- Side member of a spraying drone's frame, between the front and rear arm hinges; 30,000 a year.
- Datum: its centre; s forward, h up. All sizes in mm.
- End castings bear on its inner face and hinge forks on its outer face, 25 apart. M6 screws pass through at s = ±293 and ±267, h = ±17; 6 mm pins at s = ±280, h = ±19.
- On top, at h = 30: a load cell, two M4 screws 12 apart across the beam at s = -98.
- Inside: a battery rail, M4 at (-191, 20) and (-185, -20).
- Outside: arm cradles, M4 at (160, 0), (134, -10), (-133, 4) and (-159, -4).
- An M6 tank screw enters from outside at (83, -20.5). Its rivet nut needs a 9 mm hole in a wall of at most 3 mm, and the inner wall must guide the screw.
- A power cable loom, 16 x 20, runs from end to end, protected.
- Bending: 200 N m, from 428 N of rotor lift acting 472 beyond the rear hinge.

The section is constant and every fixing is a hole, so this is a 610 mm length of 6063-T6 extrusion, drilled, tapped and anodised.

It has three cells. The middle one, 18 x 23 mm, takes the cable loom near the neutral axis, where material does least for bending.

The walls are thick only where threads need them. The outer wall of the middle cell is 4.5 mm for the cradle screws. The inner walls of the upper and lower cells are 4.5 mm for the battery rail, and the top is 4.5 mm for the load cell. The other outside walls are 2.5 mm, which also suits the rivet nut in the lower cell. The inner wall behind it has a 6.2 mm hole that guides the tank screw.

The section modulus is about 7,400 mm³, so 200 N m gives 27 MPa. That leaves ample reserve for the holes.

The part in CadQuery (millimetres):

```python
"""Right beam."""

import math
import cadquery as cq


class ArmPlan:
    def __init__(self, hinge, heading, rise, hinge_roll, cradle_x):
        self.hinge = cq.Vector(*hinge)
        self.heading = heading
        self.rise = rise
        self.hinge_roll = hinge_roll
        self.cradle_x = cradle_x


SIDES = (1, -1)
FRONT = ArmPlan((216, 255, 490), 26.7, 6.5, 10, 242.5)
REAR = ArmPlan((216, -324, 580), -39, -2, 6.5 - 6.5 + 6.5, 234) if False else ArmPlan((216, -324, 580), -39, -2, 10, 234)
TUBE_OFFSET = 17
BEAM_IN, BEAM_OUT, BEAM_H, BEAM_WALL, BEAM_OVER = 163, 188, 60, 4.5, 12  # the wall where it is tapped
DUCT = (18, 23)
DUCT_X = -1
HINGE_SPAN = (FRONT.hinge - REAR.hinge).Length
SLOPE = math.degrees(math.asin((REAR.hinge.z - FRONT.hinge.z) / HINGE_SPAN))
BEAM_CENTRE = (FRONT.hinge + REAR.hinge) * 0.5
BEAM_MIDDLE = (BEAM_IN + BEAM_OUT) / 2
BEAM_WIDTH = BEAM_OUT - BEAM_IN
CORNER_BOLTS = [(back, row) for back in (0, 26) for row in (17, -17)]
CORNER_PINS = [(13, 19), (13, -19)]
BOLT_HOLE = 6.6
DOWEL_D = 6
TAP_D = 4
CRADLE_ALONG = 140
CRADLE_DROP = 46.5
CRADLE_SCREW = 14
GUIDE_Y = -220
GUIDE_SCREW = 20
TANK_Y = 18
CELL_Y = -70
CELL_SCREWS = (-6, 6)
CELL_BUTTON = 46
HOLD_Y = 65
HOLD_Z = -20.5
HOLD_GUIDE = 6.2
RIVET_NUT_HOLE = 9


def turn(axis, angle):
    return cq.Location(cq.Vector(0, 0, 0), cq.Vector(*axis), angle)


def spot(place, *point):
    return cq.Vector(*(place * cq.Location(cq.Vector(*point))).toTuple()[0])


def heading(place, way):
    return spot(place, *way) - spot(place, 0, 0, 0)


def oblong(x0, x1, y0, y1):
    return [(x0, y0), (x1, y0), (x1, y1), (x0, y1)]


def centred(length, width, x=0, y=0):
    return oblong(x - length / 2, x + length / 2, y - width / 2, y + width / 2)


def hinge_place(arm):
    roll = arm.hinge_roll + 180 * (arm is FRONT)
    return cq.Location(arm.hinge) * turn((0, 0, 1), arm.heading) * turn((0, 1, 0), -arm.rise) * turn((1, 0, 0), roll)


def fold_angle(arm):
    """The turn that lays the tube in its cradle."""
    along, across = (heading(hinge_place(arm), way).x for way in ((CRADLE_ALONG, -TUBE_OFFSET, 0), (TUBE_OFFSET, CRADLE_ALONG, 0)))
    return math.degrees(math.atan2(across, along) + math.acos((arm.cradle_x - arm.hinge.x) / math.hypot(along, across)))


def cradle_place(arm):
    folded = hinge_place(arm) * turn((0, 0, 1), fold_angle(arm))
    tube = heading(folded, (1, 0, 0))
    origin = spot(folded, CRADLE_ALONG, -TUBE_OFFSET, 0)
    return cq.Location(cq.Plane(origin.toTuple(), (1, 0, 0), (0, -tube.y, -tube.z)))


def corner_bolts(pattern=CORNER_BOLTS):
    return [(end * (HINGE_SPAN / 2 - back), row) for end in SIDES for back, row in pattern]


BEAM_CELLS = [centred(*DUCT, DUCT_X), oblong(-8, 10, 13.2, BEAM_H / 2 - BEAM_WALL), oblong(-8, 10, -27.5, -13.2)]
BEAM_SKIN = BEAM_OUT - BEAM_MIDDLE - BEAM_CELLS[2][1][0]  # outside the lower cell
TO_BEAM = (cq.Location(cq.Vector(BEAM_MIDDLE, BEAM_CENTRE.y, BEAM_CENTRE.z)) * turn((1, 0, 0), -SLOPE)).inverse


def cradle_screws():
    spots = [
        spot(TO_BEAM * cradle_place(arm), BEAM_OUT - arm.cradle_x, -CRADLE_DROP, side * CRADLE_SCREW)
        for side in SIDES
        for arm in (FRONT, REAR)
    ]
    return [(at.y, at.z) for at in spots]


def guide_screws():
    z = BEAM_CENTRE.z - (GUIDE_Y - BEAM_CENTRE.y) * math.tan(math.radians(SLOPE))
    spots = [spot(TO_BEAM, BEAM_IN, GUIDE_Y, z + side * GUIDE_SCREW) for side in SIDES]
    return [(at.y, at.z) for at in spots]


def across_beam(points, d):
    """Holes through the whole width of the beam."""
    return cq.Workplane("YZ").pushPoints(points).circle(d / 2).extrude(BEAM_WIDTH, both=True)


def into_side(side, points, d, depth):
    """Holes from the outer (1) or inner (-1) face of the beam."""
    face = cq.Workplane("YZ", origin=(side * BEAM_WIDTH / 2, 0, 0))
    return face.pushPoints(points).circle(d / 2).extrude(-side * depth)


def make_right_beam():
    section = cq.Workplane("XZ").rect(BEAM_WIDTH, BEAM_H)
    for cell in BEAM_CELLS:
        section = section.polyline(cell).close()
    beam = section.extrude(HINGE_SPAN / 2 + BEAM_OVER, both=True)

    hold = [(TANK_Y + HOLD_Y, HOLD_Z)]
    cell_screws = (
        cq.Workplane("XY", origin=(0, 0, BEAM_H / 2))
        .pushPoints([(x, TANK_Y + CELL_Y - CELL_BUTTON) for x in CELL_SCREWS])
        .circle(TAP_D / 2)
        .extrude(-(BEAM_WALL + 1))
    )
    return (
        beam.cut(across_beam(corner_bolts(), BOLT_HOLE))
        .cut(across_beam(corner_bolts(CORNER_PINS), DOWEL_D))
        .cut(into_side(1, cradle_screws(), TAP_D, BEAM_WALL + 1))
        .cut(into_side(-1, guide_screws(), TAP_D, BEAM_WALL + 1))
        .cut(into_side(1, hold, RIVET_NUT_HOLE, BEAM_SKIN + 1))
        .cut(across_beam(hold, HOLD_GUIDE))
        .cut(cell_screws)
    )


result = make_right_beam()
```
